- The tube that the lifter holds on a guided barbell. It turns by hand round a steel load bar that does not turn.
- Load bar: 24.9 mm solid steel. A plastic liner, 27.5 mm outside, lies between the two and must run free.
- Ends: welded into hubs with sockets of 32.4 mm bore, 10 mm deep, whose bottoms are 990 mm apart.
- Hands hold it 360 to 550 mm apart, centre to centre, each about 85 mm wide; they may sweat.
- In a squat it rests on the shoulders. The plates weigh up to 1,000 N a side, centred 734 mm off the middle, so grip and load bar together then take up to 734 N·m at the middle.
- Our lathe takes 1,000 mm.
- 2,000 a year.

The hubs set a 32 mm tube, 990 mm long, which still fits the lathe. A 2 mm wall gives a 28 mm bore, so the liner has 0.5 mm of play.

Grip and load bar bend together and share the squat's moment by stiffness: 21,300 mm⁴ here against 18,900 mm⁴ inside. The grip takes about 389 N·m, or 292 MPa. I choose S355 for that: it yields at 355 MPa, 1.2 times as much, where S235 would stay bent.

Each hand gets a knurled length from 130 to 330 mm off the middle, which covers all the hand positions in the brief. The middle stays smooth for the neck and shoulders. A ring groove, 1.5 mm wide and 0.2 mm deep, marks each end of the knurl; at that depth it hardly weakens the wall.

The tube is sawn, grooved and knurled in the lathe, welded to its hubs and then chromed, against sweat.

The model, in CadQuery:

```python
"""Grip. Knurled between each pair of rings."""

import cadquery as cq

GRIP_D, GRIP_T, KNURL_FROM, KNURL_TO, RING_W, RING_DEEP = 32, 2, 130, 330, 1.5, 0.2
GRIP_END = 495

rings = (
    cq.Workplane("XZ")
    .pushPoints([(GRIP_D / 2, side * z) for side in (-1, 1) for z in (KNURL_FROM, KNURL_TO)])
    .rect(2 * RING_DEEP, RING_W)
    .revolve(360, (0, 0, 0), (0, 1, 0))
)

grip = (
    cq.Workplane("XY")
    .circle(GRIP_D / 2)
    .circle(GRIP_D / 2 - GRIP_T)
    .extrude(GRIP_END, both=True)
    .cut(rings)
)

result = grip
```
